Rental drones carry whichever camera gimbal the customer brings, so this mount has to accept many screw patterns.

- Datum: the mount's centre, x forward.
- It hangs from four hangers on two rails. Their feet, 6 mm long in x and 19 mm in y, bear on its upper face at x = ±17, y = ±30 mm.
- Each foot takes a 2.2 mm screw 7 mm either side of its middle in y, and has a pip 2.5 mm in diameter and 1.3 mm high in the middle.
- Gimbals attach with M3 screws, in patterns up to 50 mm across. Some use M2.5.
- Camera and gimbal weigh up to 500 g, which is 15 N in a 3 g landing.
- 3,000 a year, and light.

A flat piece full of slots is quick to rout, so I cut it from 1.5 mm carbon-fibre laminate. That thickness still covers the hangers' 1.3 mm pips.

The middle is a 67 mm disc trimmed to 46 mm across. Two cross-strips 15 mm wide reach out to 81 mm and back the hangers' feet. Each foot gets two 2.5 mm screw holes and a 2.7 mm hole for its pip.

For the gimbal there is a 59 x 4 mm slot along x, two short cross slots and eight slanted slots 3.2 mm wide, all for M3. Eight 2.7 mm holes take M2.5.

The long slot has a cost. Across the centre only two 4 mm rims remain. At 15 N they would see 7.5 x 28 / (8 x 1.5² / 6) = 70 MPa if nothing bridged the slot. A gimbal's base should therefore be screwed down on both sides of it, so that the base carries that bending.

CAD program (CadQuery, mm):

```python
"""Gimbal plate."""

import math

import cadquery as cq

LIGHT_T = 1.5  # the plate's thickness
CORNER_R = 1.2  # inside corners where the cross-strips meet the disc
BOLT_HOLE = 2.7
TAP_HOLE = 2.5
RAIL_SPACING = 60
HANGER_X = 49
HANGER_PITCH = 14
GIMBAL_D = 67
GIMBAL_W = 46
GIMBAL_PITCH, GIMBAL_LUG, GIMBAL_LUG_R = 34, (15, 81), 3
GIMBAL_SLOT_W, GIMBAL_FAN_W, GIMBAL_FAN_ANGLE = 4, 3.2, 30
GIMBAL_LONG_SLOT, GIMBAL_CROSS_SLOT = 59, ((0, 12), 14)
GIMBAL_FAN = [((18.5, 11.8), 18), ((25, 8), 11)]  # centre, length
GIMBAL_HOLES = [(6.5, 12), (11.5, 16)]


def quarters(*points):
    """The points and their mirror images in both axes."""
    return sorted({(sx * x, sy * y) for x, y in points for sx in (1, -1) for sy in (1, -1)})


def slots(centres, length, width, angle):
    return cq.Workplane("XY").pushPoints(centres).slot2D(length, width, angle).extrude(LIGHT_T)


def holes(centres, diameter):
    return cq.Workplane("XY").pushPoints(centres).circle(diameter / 2).extrude(LIGHT_T)


HANGER_HOLES = [(HANGER_X, RAIL_SPACING / 2 + side * HANGER_PITCH / 2) for side in (-1, 1)]
GIMBAL_SCREWS = [(GIMBAL_PITCH / 2, y) for _, y in HANGER_HOLES]

# the disc, with two flats GIMBAL_W apart
flat_x = math.sqrt((GIMBAL_D / 2) ** 2 - (GIMBAL_W / 2) ** 2)
disc = (
    cq.Workplane("XY")
    .moveTo(-flat_x, -GIMBAL_W / 2)
    .lineTo(flat_x, -GIMBAL_W / 2)
    .threePointArc((GIMBAL_D / 2, 0), (flat_x, GIMBAL_W / 2))
    .lineTo(-flat_x, GIMBAL_W / 2)
    .threePointArc((-GIMBAL_D / 2, 0), (-flat_x, -GIMBAL_W / 2))
    .close()
    .extrude(LIGHT_T)
)
lugs = (
    cq.Workplane("XY")
    .rarray(GIMBAL_PITCH, 1, 2, 1)
    .rect(*GIMBAL_LUG)
    .extrude(LIGHT_T)
    .edges("|Z")
    .fillet(GIMBAL_LUG_R)
)
plate = (
    disc.union(lugs)
    .edges("|Z")
    .filter(lambda e: abs(abs(e.Center().y) - GIMBAL_W / 2) < 1)
    .fillet(CORNER_R)
)

plate = plate.cut(slots([(0, 0)], GIMBAL_LONG_SLOT, GIMBAL_SLOT_W, 0))
for (x, y), length in GIMBAL_FAN:
    for side in (1, -1):
        centres = [(x, side * y), (-x, -side * y)]
        plate = plate.cut(slots(centres, length, GIMBAL_FAN_W, side * GIMBAL_FAN_ANGLE))
centre, length = GIMBAL_CROSS_SLOT
plate = plate.cut(slots(quarters(centre), length, GIMBAL_SLOT_W, 90))

plate = plate.cut(holes(quarters(*GIMBAL_SCREWS), TAP_HOLE))
plate = plate.cut(holes(quarters((GIMBAL_PITCH / 2, RAIL_SPACING / 2), *GIMBAL_HOLES), BOLT_HOLE))

result = plate
```
